Where the lead leaves a racing servo, it must be sealed against dust and held, so that a 20 N tug doesn't reach the solder joints. Datum: the outer face of the case's end wall, x outward, z up from the case's lower edge.

- End wall: 1.7 mm thick, with a notch 6.4 wide and 4.5 high, open at the bottom. A cooling groove 0.7 deep crosses the outer face from z = 3.7 to 5.2, through the notch's top, and leaves 1.0 mm of wall. A base closes the notch at z = 0, but for a rebate 0.4 deep under the wall's outer 0.6 mm, which holds a seal of 0.5 mm cord.
- Inside the wall: a flat seat 11 mm wide and 6 high. The circuit board begins at x = -3.15.
- Lead: flat, three cores of 1.3 mm side by side, centred at z = 2.25.
- The lead is bent in any direction outside. The servo passes through a close mount opening, so what stands outside must be short and give way.
- -10 to +60 °C, with grease nearby.
- 10,000 a year.

It has to seal, grip and bend near grease, so it is NBR rubber, pressed in a shut mould. A slide forms the lead's passage, 3.9 × 1.3 mm, the lead's own size.

The neck is 6.7 × 4.8 mm, 0.3 mm over the notch each way. When the base closes, the notch squeezes the rubber onto the lead, which seals. Its grip alone is too weak for the tug. Rubber of about 5 MPa, squeezed some 10% both ways, presses with about 1 MPa on the lead's 9.3 mm girth over 1.7 mm of wall, which makes 16 N. With a friction of 0.5 the lead would slip at about 8 N, not 20. So the lead is also glued with cyanoacrylate into the neck and the inner flange, over 3 mm. It is threaded 3 mm too far, coated just inside the inner flange and drawn back. The glue wouldn't hold on silicone, so the lead's buyer is asked for PVC insulation. The tug then puts 0.7 MPa on the glue, which holds several. The same 0.7 MPa shears the 1.5 mm of rubber round the lead, whose shear modulus is about 1.7 MPa, so the lead still moves some 0.6 mm. The board's designer is therefore asked to have the cores soldered with 1 mm of slack, arched up between the inner flange and the joints, or the joints would take the tug first. The boot is kept free of glue, so that it still bends.

The glued lead's tug is taken by an inner flange 10.4 mm wide, 5.8 high and 1.3 thick. It overlaps the seat by 2 mm at each side of the notch, about 1.3 mm of it flat, and ends 0.15 mm short of the board. An outer flange, 8 mm wide and 1 thick, covers the notch's sides below the groove and stops the part from being pushed in. It only bridges the groove, so there the neck alone seals, on the 1.0 mm of wall behind.

Outside, a boot tapers over 3 mm to 5.6 × 3.0 mm, so that the lead bends gradually. In all, 4 mm of soft rubber stands proud of the case.

The model, in CadQuery:

```python
"""Strain relief."""

import cadquery as cq

CASE_L = 39.5
BAY_X1 = 18.05
NOTCH_W, NOTCH_H = 6.4, 4.5  # for the strain relief
CORE_D = 1.3
FLANGE_W, FLANGE_T, FLANGE_H, BOOT_L, BOOT_W, BOOT_H, BOOT_R = 8, 1, 5.3, 3, 5.6, 3, 1  # strain relief
ANCHOR_W, ANCHOR_T, ANCHOR_H = 10.4, 1.3, 5.8  # its inner flange
NECK_SQUEEZE = 0.3  # the notch pinches the strain relief onto the lead


def lead_passage():
    """The way of the flat lead through the strain relief, whose x = 0 is the case's end face."""
    return (
        cq.Workplane("YZ", origin=(0, 0, NOTCH_H / 2))
        .slot2D(3 * CORE_D, CORE_D)
        .extrude(2 * BOOT_L, both=True)
    )


wall = CASE_L / 2 - BAY_X1
neck = cq.Workplane("XY", origin=(-wall / 2, 0, 0)).box(
    wall, NOTCH_W + NECK_SQUEEZE, NOTCH_H + NECK_SQUEEZE, centered=(True, True, False)
)
anchor = (
    cq.Workplane("XY", origin=(-wall - ANCHOR_T / 2, 0, 0))
    .slot2D(ANCHOR_W, ANCHOR_T, 90)
    .extrude(ANCHOR_H)
)
flange = cq.Workplane("XY", origin=(FLANGE_T / 2, 0, 0)).box(
    FLANGE_T, FLANGE_W, FLANGE_H, centered=(True, True, False)
)

boot_root = cq.Sketch().rect(NOTCH_W, NOTCH_H - NECK_SQUEEZE).vertices().fillet(BOOT_R)
boot_end = cq.Sketch().rect(BOOT_W, BOOT_H).vertices().fillet(BOOT_R)
boot = (
    cq.Workplane("YZ", origin=(FLANGE_T, 0, NOTCH_H / 2))
    .placeSketch(boot_root, boot_end.moved(cq.Location((0, 0, BOOT_L))))
    .loft()
)

result = (
    neck.union(anchor)
    .union(flange)
    .union(boot)
    .cut(lead_passage())  # the lead is glued into the neck and the inner flange, not into the boot
)
```
